This is what the hand holds when it lifts a steel tool box; the handle must carry 158 N at proof load and lie low when let go. Take the middle of the lid's flat panel as datum. Two wire links turn on axes 73 mm either side of it and 3 mm up. Each ends in a 3 mm bar, 27.5 mm from its axis, with 15 mm clear between the link's legs. At rest the bars lie 45.7 mm from the middle and 6 mm up. They have to slide outward as the grip rises, and be stopped 59.3 mm out and 26.8 mm up. Strips 1.2 mm thick on the lid, reaching in to 57 mm from the middle, can support the ends at rest. Four fingers need 75 mm of width and 25 mm of height below the raised grip. At rest it may stand 25 mm above the panel. Yearly need: 100,000.

A hand wants width and round edges, and the bars want a slot to slide in. Both come from one pressing of 1.2 mm DC01.

- **Channel:** 21 mm wide, gently arched, with 2.2 mm rounded top edges. Its side flanges run for 91 mm, and a 2 mm rib along the top adds stiffness without a second piece. The fingers lift on the flanges' lower edges, which are only 1.2 mm wide and would dig in if left square as cut. Both corners of each are therefore rounded by 0.5 mm, coined in the press.
- **Hooks:** at each end a 13 mm tab passes between the link's legs and turns back under the bar for 16 mm. The slot is 3.6 mm high, so painted wire slides. The bend stops the bar and takes the link's pull of 79/sin 60° = 91 N: 91 x 2.4 / 3.12 mm³ = 70 MPa.
- **Finger room:** the hooks' ends are 86 mm apart, and between them at least 27 mm is free when the grip is up.
- **Rest:** the hooks lie on the strips, and the top is 13.6 mm above the panel.

The tabs are pressed hanging down and closed round the links at assembly.

CAD program (CadQuery, mm):

```python
"""Grip. An arched channel. Each link's bar slides in a hooked tab, from near the flanges' end to the hook's.

z = 0 is the underside of the box, 83.5 mm below the lid's panel.
"""

from math import asin, cos, degrees, radians, sin, sqrt
import cadquery as cq

STRIP = 1.2
WIRE = 3.0
PLAY = 0.6
PANEL_Z = 83.5
GRIP_W, GRIP_L, GRIP_DEPTH, GRIP_FILLET, ARCH_R = 21, 91, 4.3, 2.2, 400
EDGE_FILLET = 0.5  # coined on both corners of the flanges' lower edges, where the fingers lift
RIB_R, RIB_H, RIB_X = 12, 2, 52
TAB_W, TAB_X, HOOK_X = 13, 55, 59.5
HOOK_R, HOOK_CURL, HOOK_L = (WIRE + PLAY + STRIP) / 2, 179, 16  # the tab runs back under the link's bar
HOOK_ANGLE, RIB_ANGLE = degrees(asin(HOOK_X / ARCH_R)), degrees(asin(RIB_X / ARCH_R))
HOOK_Z = PANEL_Z + STRIP + HOOK_R + STRIP / 2  # let go, the hooks lie on the lid's strips
GRIP_Z = HOOK_Z + ARCH_R - (ARCH_R - HOOK_R - STRIP / 2) * cos(radians(HOOK_ANGLE))
ANCHOR_X = 73


def grip_form(inset):
    """All that lies under the grip's outer face (inset 0) or its inner face (inset STRIP)."""
    arch_z = GRIP_Z - ARCH_R
    channel = (
        cq.Sketch()
        .push([(0, GRIP_Z - inset - 20)])
        .rect(GRIP_W - 2 * inset, 40)
        .reset()
        .vertices(">Y")
        .fillet(GRIP_FILLET - inset)
    )
    form = cq.Workplane("YZ").placeSketch(channel).revolve(HOOK_ANGLE, (0, arch_z), (1, arch_z))

    # rib with round ends
    radius = RIB_R - inset
    half_width = sqrt(radius**2 - (RIB_R - 2 * RIB_H) ** 2)
    rib = (
        cq.Workplane("YZ")
        .moveTo(-half_width, GRIP_Z - RIB_H)
        .threePointArc((0, GRIP_Z + RIB_H - inset), (half_width, GRIP_Z - RIB_H))
        .close()
        .revolve(RIB_ANGLE, (0, arch_z), (1, arch_z))
    )
    rib_end = (
        cq.Workplane("XY")
        .sphere(radius, angle1=50, angle2=90, angle3=180)
        .rotate((0, 0, 0), (0, 0, 1), -90)
        .translate((0, 0, GRIP_Z + RIB_H - RIB_R))
        .rotate((0, 0, arch_z), (0, 1, arch_z), RIB_ANGLE)
    )
    return form.union(rib).union(rib_end).mirror("YZ", union=True)


def on_bend(radius, angle):
    """The point of the hook's bend at an angle from its start."""
    return radius * sin(radians(angle)), radius * cos(radians(angle))


corner = [
    (GRIP_L / 2, GRIP_W),
    (GRIP_L / 2, GRIP_W / 2 - GRIP_FILLET),
    (TAB_X, TAB_W / 2),
    (ANCHOR_X, TAB_W / 2),
]
outline = (
    corner
    + [(x, -y) for x, y in reversed(corner)]
    + [(-x, -y) for x, y in corner]
    + [(-x, y) for x, y in reversed(corner)]
)

grip = (
    grip_form(0)
    .cut(grip_form(STRIP))
    .cut(
        cq.Workplane("XZ", origin=(0, 0, GRIP_Z - ARCH_R))
        .circle(ARCH_R - GRIP_DEPTH)
        .extrude(GRIP_W, both=True)
    )
    .intersect(cq.Workplane("XY").polyline(outline).close().extrude(2 * GRIP_Z))
    .faces("%CYLINDER")
    .faces("<Z")  # the flanges' lower edges
    .edges("%CIRCLE")
    .fillet(EDGE_FILLET)
)

# the hook's section, drawn about the centre of its bend
tilt = radians(HOOK_ANGLE)
hook_plane = cq.Plane(
    origin=((ARCH_R - HOOK_R - STRIP / 2) * sin(tilt), 0, HOOK_Z),
    xDir=(cos(tilt), 0, -sin(tilt)),
    normal=(0, -1, 0),
)
outer_r, inner_r = HOOK_R + STRIP / 2, HOOK_R - STRIP / 2
hook = (
    cq.Workplane(hook_plane)
    .moveTo(0, outer_r)
    .threePointArc(on_bend(outer_r, HOOK_CURL / 2), on_bend(outer_r, HOOK_CURL))
    .polarLine(HOOK_L, -HOOK_CURL)
    .polarLine(-STRIP, 90 - HOOK_CURL)
    .polarLine(-HOOK_L, -HOOK_CURL)
    .threePointArc(on_bend(inner_r, HOOK_CURL / 2), (0, inner_r))
    .close()
    .extrude(TAB_W / 2, both=True)
)

result = grip.union(hook).union(hook.mirror("YZ"))
```
